Four microswitches are stacked in a valve actuator; two carry 220 V and two carry low-voltage signals. One insulating piece lies under each switch. Datum: midway between the switch's two screw holes.

- Two M2 screws pass through the whole stack, at ±4.75 mm.
- Switch case: 6.4 mm thick, ±9.9 mm long, reaching 7.3 mm toward the cams and 2.9 mm away from them.
- Solder tags stick out on the side away from the cams, as far as 9.3 mm from the datum, and spread to 8.25 mm either side.
- The cams that work the switches repeat every 7.4 mm, and the switches must keep step with them.
- The path round the piece's edge between tags of neighbouring switches must be at least 10 mm.
- The piece must not feed a fire. Surroundings reach 50 °C, and the case is warmer.
- 12,000 a year, four per actuator.

Thickness comes straight from the cams: 7.4 − 6.4 = 1 mm. Any error adds up through the stack and shifts the upper rollers along their cams.

The outline comes from the surface path. On the tag side the sheet reaches 15 mm from the datum, 5.7 mm past the tags' ends. From one tag out to the edge, across it and back to the next tag is 5.7 + 1 + 5.7 = 12.4 mm. Sideways it reaches 14 mm, which gives 5.75 + 1 + 5.75 = 12.5 mm. Toward the cams there are no tags, so it ends flush with the case at 7.3 mm.

Two 3 mm holes pass the M2 screws loosely, and the corners are rounded to 2 mm. The outline allows for that play: the loose holes let the piece lie 0.5 mm off centre, which leaves 5.2 + 1 + 5.2 = 11.4 mm on the tag side and 5.25 + 1 + 5.25 = 11.5 mm sideways. If it also turns on its screws, an end tag comes up to 1.1 mm nearer the edge than when centred, and the path is still 4.65 + 1 + 4.65 = 10.3 mm. An outline 1 mm smaller on these three sides would miss the 10 mm by the shift alone, with 9.4 mm and 9.5 mm.

Flame-retardant polycarbonate film insulates well, and stays stiff at the case's temperature, so the overhang keeps its place between the wires. A flat shape in sheet needs only a steel-rule die, which suits 12,000 a year without the cost of a mould.

The part in OpenSCAD (millimetres):

```openscad
// Switch barrier.

$fn = 96;

eps = 0.01;

switch_holes = [[-4.75, 0], [4.75, 0]];
switch_hole_d = 3;
barrier = [[-14, 14], [-15, 7.3]];
barrier_t = 1;  // one under each switch: over 10 of creepage from the mains tags to the signal tags, even when it lies off centre on the screws
barrier_r = 2;


module oblong(us, vs, radius) {
    translate([us[0] + radius, vs[0] + radius])
        offset(r = radius)
            square([us[1] - us[0] - 2 * radius, vs[1] - vs[0] - 2 * radius]);
}


module drill(at, d, depth) {
    for (p = at)
        translate([p[0], p[1], -eps])
            cylinder(d = d, h = depth + 2 * eps);
}


difference() {
    linear_extrude(barrier_t)
        oblong(barrier[0], barrier[1], barrier_r);
    drill(switch_holes, switch_hole_d, barrier_t);
}
```
